A brass stud carries 400 V through an aluminium disc, and this part insulates it. From the disc's mating face, the hole is 31 mm wide to a depth of 12 mm, then 20 mm wide to the floor of a wiring room at 22 mm. The stud's 21 mm head has its shoulder 3 mm behind the face, and its 12 mm tail runs back into the room. A terminal plate on the room's floor has a socket over each stud, 20.2 mm wide and 4.2 mm deep. With wet weld dirt about, every surface path from stud to disc must be at least 6.3 mm. A sprung contact presses the stud back with 24 N. The four studs of each set bring the need to 800 a year, too few for a mould.

Distance along the surface shapes this part, not strength. It is turned from PBT-GF30 V0 bar, which insulates and resists flame.

On the mating side a 21 mm boss carries the stud's shoulder. Its side drops 3 mm to a brim of 30.8 mm, which runs outward 4.9 mm, so the path from brass to disc is 7.9 mm. A flat front without that step would give only 4.9 mm.

The brim is 6 mm thick and sits on the step in the hole, where it takes the contact's push. A 19.9 mm neck then passes through the disc and stands 4 mm above the room's floor, inside the terminal plate's socket. Over its end and down its side the path is about 7.6 mm, with the 0.5 mm chamfer counted. The 12.1 mm bore lets the tail slide in.

The model, in OpenSCAD:

```openscad
// Stud sleeve.

$fn = 96;

lead = 0.5;  // chamfer on the neck's end

// the step gives 7.9 of creepage, the neck about 7.6
sleeve_d = 31;
sleeve_seat = 12;
sleeve_neck_d = 20;
sleeve_top = 3;
sleeve_brim = 6;
sleeve_end = 26;

stud_d = 21;
tail_d = 12;

module stud_sleeve_profile() {
    r = sleeve_d / 2 - 0.1;
    neck = sleeve_neck_d / 2 - 0.05;
    bore = tail_d / 2 + 0.05;
    boss = stud_d / 2;

    // (radius, z) corners, from the mating side back
    polygon([
        [boss, sleeve_top],
        [boss, sleeve_brim],
        [r, sleeve_brim],
        [r, sleeve_seat],
        [neck, sleeve_seat],
        [neck, sleeve_end - lead],
        [neck - lead, sleeve_end],
        [bore, sleeve_end],
        [bore, sleeve_top]
    ]);
}

rotate_extrude()
    stud_sleeve_profile();
```
